A robot joint's electronics need a cover that mechanics can take off in a minute. Datum: the crossing of the barrel's axis and its side port's axis.

1. The barrel is 90 mm outside. Its rim lies on a plane that crosses the axis at 30 mm and falls 22° away from the port. The port's blend runs up to the rim on its own side.
2. A foam gasket, 1.3 mm thick when shut, lies on the rim and is stuck to the cover.
3. Three M3 threaded posts end at 48.1 mm, on a 74 mm circle, at 60°, 180° and 300° from the port. Their button-head screws each have a nylon washer, 6 mm across, which seals the screw's hole.
4. Wires arch up to 51 mm in the middle.
5. IP54; weld spatter, knocks, and live 48 V circuits inside.
6. 6,000 a year.

At 6,000 a year a mould pays, and plastic keeps a knocked cover from shorting the circuits. PC-ABS of grade V0 resists knocks and doesn't go on burning under spatter.

The shell is 2 mm thick with 1° of draft. Its crowned top stands at 57 mm, which leaves about 4 mm over the wires.

A bead round the edge centres the cover on the barrel with 0.15 mm of play a side at the rim, and widens downward to lead the cover on. It laps the barrel by 1.8 mm opposite the port. Over the port it stops 0.2 mm short of the rim, because the port's blend is in the way there.

The screws sit in three recesses, 6.6 mm wide, with 1.6 mm floors that rest on the posts. The posts thus take the screws' force and set the gasket's squeeze. Each recess runs out through the cover's edge, so dirt doesn't collect round the screw.

The part in build123d (millimetres):

```python
"""Large lid."""

import math
from dataclasses import dataclass
from functools import cache
from build123d import *

RATIO, EFFICIENCY = 101, 0.7  # flexspline held, circular spline driven
PITCH = {2: 0.4, 2.5: 0.45, 3: 0.5, 4: 0.7, 5: 0.8, 6: 1}
CLEAR = {2: 2.4, 2.5: 2.9, 3: 3.4, 4: 4.5, 5: 5.5, 6: 6.6}
BEARINGS = {"MR128": (8, 12, 3.5, 9.4), "6700": (10, 15, 4, 11.8), "6701": (12, 18, 4, 14.2),  # bore, outside, width, inner ring
            "6801": (12, 21, 5, 14.9), "6802": (15, 24, 5, 17.9), "6803": (17, 26, 5, 19.9), "6804": (20, 32, 7, 23.8)}
DRILL_POINT = 118
SEAM_GAP = 0.5  # between a collar and the housing that turns against it
BAND_DEEP = 1.5
NECK_UNDER = 0.2  # ports and tube flares lie this much under the barrel's radius
WALL, WALL_DRAFT = 2.3, 1.3  # housing at the lid seam
CAP_LIP = 1
POST_ANGLES = (60, 180, 300)
LID_WALL, LID_DRAFT, LID_CROWN = 2, 1, 1.2
BEAD_OUT, BEAD_HIGH = 1.2, 2.6
BEAD_LAP, BEAD_PLAY = (-0.2, 1.8), 0.1  # the bead pilots on the barrel: its lap over the port and opposite it, and its play a side at the gasket's upper face, which widens downward
RECESS_D, RECESS_FLOOR = 6.6, 1.6
GASKET_SHUT = 1.3
PRELOAD_HIGH = 1
TUBE_WALL = 1.5
WAVE_HIGH = 2.4
SHIM_THICK = 0.5
PIN_HEAD_HIGH = 2
PIN_LONG = 15
SPRING_FITTED = 5.5
RING_THICK = 2
READ_GAP = 0.5
HEAD_THICK = 2.5
MOUNT_THICK, BOARD_STANDOFF, BOARD_THICK = 2, 8, 1.6
DRIVE_SOCKETS = {"J1": (-1, 12, 0), "J2": (14.5, -5, 90), "J3": (-3, -13.5, 0), "J4": (-18, 8, 90), "J5": (-17, -9, 90)}  # bus by the axis, bus by the port, motor, brake, encoder


@dataclass(frozen=True)
class Module:
    """One size of joint. Its axis is z, with the lid up; the side port points along x, and the two axes cross at the origin."""

    name: str
    r: float  # barrel
    rim: float  # z of the output end
    band: float  # length of the collar under a band
    socket_r: float  # bore of that collar
    seam_screw: tuple  # thread, length, count
    seam: float  # z and slope of the lid seam
    slope: float
    top: float  # z, tilt and edge radius of the lid's top
    tilt: float
    edge: float
    mouth_r: float
    gear: int  # frame size: pitch circle in tenths of an inch
    gear_r: float
    seat: float  # z of the bulkhead's face
    bulkhead: float
    gear_screw: tuple  # thread, length, count, radius
    spline_r: float
    spline_wide: float
    flange_screw: tuple  # thread, length, radius
    front: str  # input bearings
    rear: str
    cam_bore: float
    seal: tuple  # shaft, outside, width
    cap_pilot_r: float  # bearing cap
    cap_screw_r: float
    guide: str  # the bearing at the wire tube's top
    stator_r: float
    air_r: float
    stack_z: float
    stack: float
    coil: float  # end winding
    rotor_bore: float
    wheel_bore: float
    wave: tuple  # the nested wave spring under the brake wheel: width, thickness, waves, turns, newtons
    slip_nm: tuple  # each brake is greased with MoS2 paste (friction 0.08), run in, and shimmed to slip between these, at the joint
    post_r: float
    board_r: float
    lid_standoff: float
    motor_nm: float
    amps: float
    gear_nm: tuple  # the gear's ratings: largest average, repeated peak, momentary
    peak_nm: float
    speed: float

    rated_nm = property(lambda m: min(round(m.motor_nm * RATIO * EFFICIENCY), m.gear_nm[0]))
    collar_r = property(lambda m: m.r - BAND_DEEP)
    neck_r = property(lambda m: m.r - NECK_UNDER)
    shoulder_z = property(lambda m: m.rim - SEAM_GAP)
    spigot_z = property(lambda m: m.shoulder_z - m.band + SEAM_GAP)
    spline_z = property(lambda m: m.rim + 2)
    race_z = property(lambda m: m.spline_z + m.spline_wide)
    tooth_r = property(lambda m: round(m.gear * 1.27, 1))
    front_z = property(lambda m: m.spline_z - BEARINGS[m.front][2])
    relief_z = property(lambda m: m.front_z - PRELOAD_HIGH)
    rear_z = property(lambda m: m.seat + m.seal[2] + CAP_LIP)
    lip_z = property(lambda m: m.rear_z + BEARINGS[m.rear][2])
    floor_z = property(lambda m: m.seat + m.bulkhead)
    core_x = property(lambda m: round(math.sqrt((m.r - 0.8) ** 2 - (m.socket_r - 3.5) ** 2)))
    hub_bore = property(lambda m: BEARINGS[m.rear][0] - 2)
    stack_top = property(lambda m: m.stack_z + m.stack)
    coil_r = property(lambda m: m.stator_r - 2.2)
    wheel_z = property(lambda m: m.stack_top + m.coil + 2)
    wave_bore = property(lambda m: m.wheel_bore + 0.4)
    wave_z = property(lambda m: m.wheel_z - SHIM_THICK - WAVE_HIGH)
    shim = property(lambda m: (m.wheel_bore, round(m.wave_bore + 2 * m.wave[0]), SHIM_THICK))
    pin_r = property(lambda m: m.stator_r + 3.5)
    pin_z = property(lambda m: m.wheel_z - 0.5 - PIN_HEAD_HIGH)
    spring_z = property(lambda m: m.pin_z - PIN_LONG - SPRING_FITTED)
    ring_z = property(lambda m: m.wheel_z + 3.5)
    ring_r = property(lambda m: m.wheel_bore / 2 + 5)
    mount_z = property(lambda m: m.ring_z + RING_THICK + READ_GAP + HEAD_THICK)
    mount_r = property(lambda m: m.board_r + 0.25)
    board_z = property(lambda m: m.mount_z + MOUNT_THICK + BOARD_STANDOFF)
    tube_thread = property(lambda m: BEARINGS[m.guide][0])
    tube_d = property(lambda m: m.tube_thread + 1)
    tube_bore = property(lambda m: m.tube_d - 2 * TUBE_WALL)
    tube_top = property(lambda m: m.board_z - HEAD_THICK - READ_GAP)
    guide_z = property(lambda m: m.mount_z + (MOUNT_THICK - BEARINGS[m.guide][2]) / 2)
    guide_top = property(lambda m: m.guide_z + BEARINGS[m.guide][2])
    reader_r = property(lambda m: m.ring_r - 4)
    boss_z = property(lambda m: m.board_z + BOARD_THICK + m.lid_standoff)

    def socket(self, ref):
        x, y, turn = DRIVE_SOCKETS[ref]
        spread = self.stator_r / 20
        return x * spread, y * spread, turn

    def wall_r(self, z):
        """Inside of the barrel on the lid side."""
        return self.r - WALL - (self.seam + self.r * tan(self.slope) - z) * tan(WALL_DRAFT)


LARGE = Module(
    "Large", r=45, rim=-56, band=10.5, socket_r=40.5, seam_screw=(4, 10, 8), seam=30, slope=22, top=57, tilt=4, edge=10,
    mouth_r=42.5, gear=17, gear_r=40, seat=-29, bulkhead=6, gear_screw=(3, 25, 12, 37), spline_r=30, spline_wide=6.5, flange_screw=(4, 12, 26),
    front="6803", rear="6804", cam_bore=19, seal=(24, 30, 4), cap_pilot_r=17.5, cap_screw_r=22, guide="6701", stator_r=30, air_r=21.5, stack_z=-13.5, stack=14, coil=3.5,
    rotor_bore=33, wheel_bore=22, wave=(4.8, 0.35, 3, 5, 400), slip_nm=(70, 100), post_r=37, board_r=41.4, lid_standoff=22,
    motor_nm=0.68, amps=5.7, gear_nm=(51, 70, 143), peak_nm=56, speed=180)
MEDIUM = Module(
    "Medium", r=38, rim=-46, band=7.5, socket_r=34, seam_screw=(3, 8, 8), seam=25, slope=17, top=57, tilt=0, edge=10,
    mouth_r=35.5, gear=17, gear_r=35, seat=-23, bulkhead=5.5, gear_screw=(2.5, 20, 12, 32.4), spline_r=27.5, spline_wide=6, flange_screw=(3, 10, 24.6),
    front="6802", rear="6803", cam_bore=17, seal=(20, 26, 3), cap_pilot_r=14.5, cap_screw_r=18.5, guide="6700", stator_r=25, air_r=17.5, stack_z=-10, stack=12, coil=3.5,
    rotor_bore=26, wheel_bore=22, wave=(4.8, 0.3, 3, 4, 200), slip_nm=(35, 49), post_r=30.5, board_r=34.7, lid_standoff=22,
    motor_nm=0.38, amps=3.2, gear_nm=(27, 37, 71), peak_nm=28, speed=180)
LID_PADS = ((28, 0.6, 35), (11, 1.1, 46))  # a broad pad and a rib under the screw, on the long side of the elbow lid: wide, proud, top


def sin(angle):
    return math.sin(math.radians(angle))


def cos(angle):
    return math.cos(math.radians(angle))


def tan(angle):
    return math.tan(math.radians(angle))


def polar(r, angle, z=0):
    return Rot(0, 0, angle) * Pos(r, 0, z)


def posts(r, z):
    return [polar(r, angle, z) for angle in POST_ANGLES]


def half_section(points):
    """The sketch of a round piece, from corners (r, z) or (r, z, fillet)."""
    with BuildSketch(Plane.XZ.rotated((0, 0, 180))) as sketch:
        Polygon(*[p[:2] for p in points], align=None)
        for r, z, radius in (p for p in points if len(p) == 3):
            fillet(sketch.vertices().sort_by_distance((r, z, 0))[0], radius)
    return sketch.sketch


@dataclass(frozen=True)
class Drilled:
    """A hole. Its place is the mouth, with z out of the metal."""

    place: Location
    d: float
    depth: float
    kind: str = "plain"  # or pointed, through, flat, reamed, tapped, tapped through
    sink: float = 0
    fine: float = 0

    pitch = property(lambda h: h.fine or PITCH[h.d])
    core_depth = property(lambda h: h.depth + 3 * h.pitch)


def hole_tools(holes):
    """What these holes take out of a piece."""
    tools = []
    for h in holes:
        r = h.d / 2
        wall = [(h.sink / 2, 0.01), (h.sink / 2, 0), (r, r - h.sink / 2)] if h.sink else [(r, 0.01)]
        wall.append((r, -h.depth))
        if h.kind == "tapped":
            wall += [(r - h.pitch / 2, -h.depth), (r - h.pitch / 2, -h.core_depth)]
        point = r / tan(DRILL_POINT / 2) if h.kind == "pointed" else 0
        with BuildPart() as tool:
            revolve(half_section([(0, 0.01), *wall, (0, wall[-1][1] - point)]), Axis.Z)
        tools.append(h.place * tool.part.solid())
    return tools


def seam_plane(m, above=0):
    return Plane((0, 0, m.seam + above / cos(m.slope)), x_dir=(cos(m.slope), 0, sin(m.slope)), z_dir=(-sin(m.slope), 0, cos(m.slope)))


def lid_body(m, under=0):
    """The lid's crowned body, running on below the seam; with under, the room inside it."""
    crown_r = round(m.r**2 / (2 * LID_CROWN))
    low = m.seam - m.r * tan(m.slope) - 5
    with BuildPart() as body:
        revolve(half_section([(0, low), (m.r - under + (m.seam - low) * tan(LID_DRAFT), low),
                              (m.r - under - (m.top + 8 - m.seam) * tan(LID_DRAFT), m.top + 8), (0, m.top + 8)]), Axis.Z)
        with Locations(Pos(0, 0, m.top) * Rot(0, -m.tilt, 0) * Pos(0, 0, -crown_r) * Rot(90, 0, 0)):
            Sphere(crown_r - under, mode=Mode.INTERSECT)
        fillet(body.faces().filter_by(GeomType.SPHERE)[0].edges(), m.edge - under)
    return body.part


def lid_edge(m):
    """The plane of the bead's lower edge."""
    near, far = BEAD_LAP
    rise = tan(m.slope) + (far - near) / (2 * m.r)
    return Plane((0, 0, m.seam - (near + far) / 2), x_dir=(1, 0, rise), z_dir=(-rise, 0, 1))


def lid_skin(m):
    """The lid's outside, with its bead and screw recesses."""
    rim = seam_plane(m, GASKET_SHUT)
    with BuildPart() as skin:
        add(lid_body(m))
        for wide, proud, top in LID_PADS if m is MEDIUM else ():
            with BuildPart():
                face = [(m.r + proud + (m.seam - z) * tan(LID_DRAFT), z) for z in (0, top)]
                revolve(half_section([(m.r - 3, 0), *face, (m.r - 3, top + 3)]), Axis.Z)
                with BuildSketch(Pos(-m.r, 0)):
                    Rectangle(12, wide)
                extrude(amount=m.top, taper=1.5, mode=Mode.INTERSECT)
        for up, out in ((-4, BEAD_OUT + 0.1), (BEAD_HIGH / 2, BEAD_OUT - 0.1), (BEAD_HIGH - 0.6, BEAD_OUT - 0.45), (BEAD_HIGH + 0.6, -0.9)):
            with BuildSketch(Pos(0, 0, up) * rim.location):
                Ellipse((m.r + out) / cos(m.slope), m.r + out)
        loft(ruled=True)
        split(bisect_by=lid_edge(m), keep=Keep.TOP)
        with BuildSketch(*posts(m.post_r + 10, m.boss_z + RECESS_FLOOR)):  # each recess runs out through the lid's edge
            SlotCenterToCenter(20, RECESS_D)
        extrude(amount=15, taper=-2, mode=Mode.SUBTRACT)
    return skin.part


def lid_room(m):
    with BuildPart() as room:
        add(lid_body(m, LID_WALL))
        with BuildSketch(*posts(m.post_r + 10, m.boss_z)):  # screw bosses
            SlotCenterToCenter(20, RECESS_D + 3)
        extrude(amount=15, taper=-2, mode=Mode.SUBTRACT)
    return room.part


def lid_rebate(m):
    """Inside the bead: it holds the gasket, and its taper leads the lid onto the barrel"""
    with BuildPart() as rebate:
        for up, out in ((-4, BEAD_PLAY + 0.15), (0, BEAD_PLAY)):
            with BuildSketch(Pos(0, 0, up) * seam_plane(m, GASKET_SHUT).location):
                Ellipse((m.r + out) / cos(m.slope), m.r + out)
        loft(ruled=True)
    return rebate.part


def lid_holes(m):
    return [Drilled(p, CLEAR[3], RECESS_FLOOR + 0.01) for p in posts(m.post_r, m.boss_z + RECESS_FLOOR)]


@cache
def make_lid(m):
    with BuildPart() as lid:
        add(lid_skin(m))
        add(lid_room(m), mode=Mode.SUBTRACT)
        add(lid_rebate(m), mode=Mode.SUBTRACT)
        add(hole_tools(lid_holes(m)), mode=Mode.SUBTRACT)
    return lid.part


result = make_lid(LARGE)
```
